Inside a robot's head, one part must hold the display against the front window and carry the camera and a small circuit board behind it. In mm from the head's front centre, the window's back is 3 deep, the display is 60.3x42.7x2.8 with a 3 thick foam pad squeezed to 2, and its flat tail, 9.5 wide, runs from one end to the board; the head offers four M2 seats at depth 11, at ±43.3 across and ±10 high, in a space 94 wide; the camera's board has holes 28 apart and its 7 wide lens looks forward 35.5 to one side; the circuit board, 48x30 with holes 40x23, is centred 16 to the other side, the soldered pins of its 12-way cable socket stand out of its front in a row 22 long, centred 15 to that side and 8 up, and its microphone at 35.5 must hear only through a 2 hole in the window, past a 3 thick gasket squeezed to 2. Knocks load it with about 2 N; we need 50 yearly.

With only 2 N to carry, stiffness and position matter more than strength, so this is a 2 mm ASA plate printed on its back, with everything else growing up from it.

A frame on its front ends at depth 7.8 mm. That leaves 2 mm for the foam, which presses the display evenly on the window instead of on its glass corners. Eight small tabs place the display with 0.2 mm of play and overlap its edge by 1.3 mm, so they never touch the window.

Camera and circuit board are screwed to the back, which makes the face one unit that can be tested on the bench and swapped. The lens looks through a 7.6 mm hole. A duct 8.5 mm across with a 2 mm bore runs from the gasket to the microphone, so that it hears the room and not the inside of the head. The gasket seals only the duct's front end: at its back a board lying dry on the printed plate would let in sound from inside the head. So before the board is screwed on, a ring of 0.1 mm double-sided tape, 8.5 mm across with a 2.5 mm hole, goes between them round the bore. Whenever the board is taken off, it gets a new ring. A slot 16 x 32 mm lets the display's tail through to the board, and a window 25 x 32 mm leaves room for the pins of the board's cable socket.

CAD program (CadQuery, mm):

```python
"""Head carrier. Presses the display against the window, and carries camera and face board on its back"""

import cadquery as cq

WALL, GAP = 2, 0.2
FOAM_SQUEEZED = 2
HEAD_WIDTH = 98
RIB = 1.6
LENS_OPENING = 8
MIC_PORT = 2
CAMERA_X = -35.5
CAMERA_SCREW_Y = 14
MIC_X = 35.5
MIC_DUCT = 8.5
WINDOW, WINDOW_CORNER, WINDOW_THICKNESS = (80, 42), 8, 1
DISPLAY, DISPLAY_FRONT = (60.3, 42.7, 2.8), WALL + WINDOW_THICKNESS  # 2.4 inch panel
FRAME_FRONT = DISPLAY_FRONT + DISPLAY[2] + FOAM_SQUEEZED
CARRIER_SEAT, CARRIER_BACK = 11, 13
CARRIER_SCREWS = [(x, y) for x in (-43.3, 43.3) for y in (-10, 10)]
TAIL_SLOT, TAIL_X, TAB_PITCH, CARRIER_WINDOW = (16, 32), -19, (30, 14), (25, 32)
FACE_BOARD_X = 16
FACE_BOARD_HOLES = (40, 23)
FACE_SOCKETS = {"neck": (-1, 8), "display": (-19, 0)}
INSERT_HOLE = {1.6: 2.6, 2: 3, 2.5: 3.5}
CLEARANCE = {1.6: 1.9, 2: 2.4, 2.5: 2.9}
PILOT = 1.8


def corners(pitch, x=0):
    return [(x + a * pitch[0] / 2, b * pitch[1] / 2) for a in (-1, 1) for b in (-1, 1)]


def rounded_plate(width, height, radius, z, thickness, x=0):
    return (
        cq.Workplane("XY", origin=(x, 0, z))
        .rect(width, height)
        .extrude(thickness)
        .edges("|Z")
        .fillet(radius)
    )


CAMERA_SCREWS = [(CAMERA_X, -CAMERA_SCREW_Y), (CAMERA_X, CAMERA_SCREW_Y)]

thickness = CARRIER_BACK - CARRIER_SEAT
carrier = rounded_plate(*WINDOW, WINDOW_CORNER, CARRIER_SEAT, thickness).union(
    rounded_plate(HEAD_WIDTH - 2 * WALL - 1.4, 26, 3, CARRIER_SEAT, thickness)
)

frame = (
    cq.Workplane("XY", origin=(0, 0, CARRIER_SEAT))
    .rect(DISPLAY[0], WINDOW[1])
    .rect(DISPLAY[0] - 2 * WALL, WINDOW[1] - 2 * WALL)
    .extrude(FRAME_FRONT - CARRIER_SEAT)
)
posts = (
    cq.Workplane("XY", origin=(0, 0, CARRIER_SEAT))
    .pushPoints(CAMERA_SCREWS + corners(FACE_BOARD_HOLES, x=FACE_BOARD_X))
    .circle(3)
    .extrude(FRAME_FRONT - CARRIER_SEAT)
)
carrier = carrier.union(frame).union(posts)

# Tabs that locate the display
tabs = (
    cq.Workplane("XY", origin=(0, 0, CARRIER_BACK))
    .rarray(DISPLAY[0] + RIB + 2 * GAP, TAB_PITCH[1], 2, 2)
    .rect(RIB, 4)
    .extrude(DISPLAY_FRONT + 1.5 - CARRIER_BACK)
    .rarray(TAB_PITCH[0], DISPLAY[1] + 1.2 + 2 * GAP, 2, 2)
    .rect(8, 1.2)
    .extrude(DISPLAY_FRONT + 1.5 - CARRIER_BACK)
)
tab_roots = (
    cq.Workplane("XY", origin=(0, 0, CARRIER_BACK))
    .rarray(DISPLAY[0], TAB_PITCH[1], 2, 2)
    .rect(2, 4)
    .extrude(FRAME_FRONT - CARRIER_BACK)
    .rarray(TAB_PITCH[0], WINDOW[1], 2, 2)
    .rect(8, 2)
    .extrude(FRAME_FRONT - CARRIER_BACK)
)
carrier = carrier.union(tabs).union(tab_roots)

# Sound duct from the window to the microphone; a ring of double-sided tape seals its back to the face board
duct = (
    cq.Workplane("XY", origin=(MIC_X, 0, CARRIER_SEAT))
    .circle(MIC_DUCT / 2)
    .extrude(-(CARRIER_SEAT - DISPLAY_FRONT - FOAM_SQUEEZED))
)
carrier = carrier.union(duct)

holes = (
    cq.Workplane("XY")
    .pushPoints([(MIC_X, 0)])
    .circle(MIC_PORT / 2)
    .extrude(CARRIER_BACK)
    .pushPoints([(CAMERA_X, 0)])
    .circle(LENS_OPENING / 2 - GAP)
    .extrude(CARRIER_BACK)
    .pushPoints(CARRIER_SCREWS)
    .circle(CLEARANCE[2] / 2)
    .extrude(CARRIER_BACK)
    .pushPoints(corners(FACE_BOARD_HOLES, x=FACE_BOARD_X))
    .circle(PILOT / 2)
    .extrude(CARRIER_BACK)
    .pushPoints(CAMERA_SCREWS)
    .circle(INSERT_HOLE[2] / 2)
    .extrude(CARRIER_BACK)
)
tail_slot = rounded_plate(*TAIL_SLOT, 3, 0, CARRIER_BACK, x=TAIL_X)
socket_window = rounded_plate(
    *CARRIER_WINDOW, 3, 0, CARRIER_BACK, x=FACE_BOARD_X + FACE_SOCKETS["neck"][0]
)

result = carrier.cut(holes).cut(tail_slot).cut(socket_window)
```
